On the base of a table-top therapy robot, a side fitting stands beside the left drive housing. Its front foot needs a visible surround, which the fitting itself holds down.

Take the axis of the fitting's front M4 screw as x = y = 0, with z = 0 on the base plate, +x toward the housing and +y toward the rear.
- The screw comes up through the plate into the fitting.
- The foot covers x = −13 to 12 and y = −16.5 to 34. Up to y = 30.5 it leaves a 2 mm high slot above the plate.
- Behind y = 30.5 the fitting stands on the plate.
- The housing wall is at x = 18.5. The plate ends at x = −34.5 and y = −29.
- Loads: knocks and wiping only, indoors.
- Needed: 20 a year.

The surround has to be held by the foot that it frames, so it gets a 2 mm floor that fills the slot and is clamped there, with a Ø4.5 hole for the screw. No fixing of its own is needed.

Walls 4 mm thick rise on three sides, 0.5 mm or more clear of the foot. The rear stays open for the fitting's body. Outside it is 34 mm wide and 51 mm long, which leaves 2 mm to the housing.

The rim is 10 mm high at the front and climbs to 20 mm at the rear. An ear on the housing side reaches 30 mm. The rim has a 0.8 mm chamfer, and the front corners are rounded to 4 mm.

I print it in PETG, floor down. Every wall then stands upright and no support is needed.

CAD program (FreeCAD, mm):

```python
"""Left frame, drawn as the right one and mirrored. The axes point as in the brief, but the origin is another:
in the result the front screw's axis is at x = -105.5, y = -20, and the top of the base plate at z = 12."""

import FreeCAD as App
import Part
from FreeCAD import Vector

M4_CLEAR = 4.5
PLATE_T = 12
FLOOR = PLATE_T
CAP_EDGE = 0.8
FITTING_SCREWS = [(105.5, -20), (118, 128)]
FRAME, FRAME_WALL, FRAME_FLOOR = (89, 123, -41, 10, 22), 4, 2
FRAME_RISE, FRAME_EAR = 32, (-17, -5, 42)
EDGE = 1


def block(x0, x1, y0, y1, z0, z1, r):
    """An upright block with corners of radius r."""
    box = Part.makeBox(x1 - x0, y1 - y0, z1 - z0, Vector(x0, y0, z0))
    return box.makeFillet(r, [e for e in box.Edges if e.BoundBox.ZLength > 0.01])


def side_profile(points, x0, x1):
    """An outline in y and z, drawn through from x0 to x1."""
    corners = [Vector(x0, y, z) for y, z in points]
    side = Part.Face(Part.makePolygon(corners + corners[:1]))
    return side.extrude(Vector(x1 - x0, 0, 0))


def make_right_frame():
    x0, x1, y0, y1, top = FRAME
    bend = y0 + 2 * FRAME_WALL  # the flat front of the rim ends here and the slope begins

    low = [(y0, FLOOR), (y1, FLOOR), (y1, FRAME_RISE), (bend, top), (y0, top)]
    frame = side_profile(low, x0, x1)
    front = [e for e in frame.Edges if e.CenterOfMass.y < y0 + 0.01 and e.BoundBox.ZLength > 0.01]
    frame = frame.makeFillet(FRAME_WALL, front)
    frame = frame.cut(block(x0 + FRAME_WALL, x1 - FRAME_WALL, y0 + FRAME_WALL, y1 + 2 * FRAME_WALL,
                            FLOOR + FRAME_FLOOR, FRAME_EAR[2], EDGE))

    # inner and outer edges of the rim, without its open ends and the bend across each wall
    rim = [e for e in frame.Edges
           if e.BoundBox.ZMin > top - EDGE
           and e.CenterOfMass.y < y1 - EDGE
           and abs(e.CenterOfMass.y - bend) > 0.01]
    frame = frame.makeChamfer(CAP_EDGE, rim)

    ear = [(FRAME_EAR[0] - 2 * FRAME_WALL, top), (y1, top), (y1, FRAME_RISE),
           (FRAME_EAR[1], FRAME_EAR[2]), (FRAME_EAR[0], FRAME_EAR[2])]
    frame = frame.fuse(side_profile(ear, x0, x0 + FRAME_WALL)).removeSplitter()

    x, y = FITTING_SCREWS[0]
    return frame.cut(Part.makeCylinder(M4_CLEAR / 2, top - FLOOR, Vector(x, y, FLOOR)))


result = make_right_frame().mirror(Vector(0, 0, 0), Vector(1, 0, 0))
Part.show(result)
```
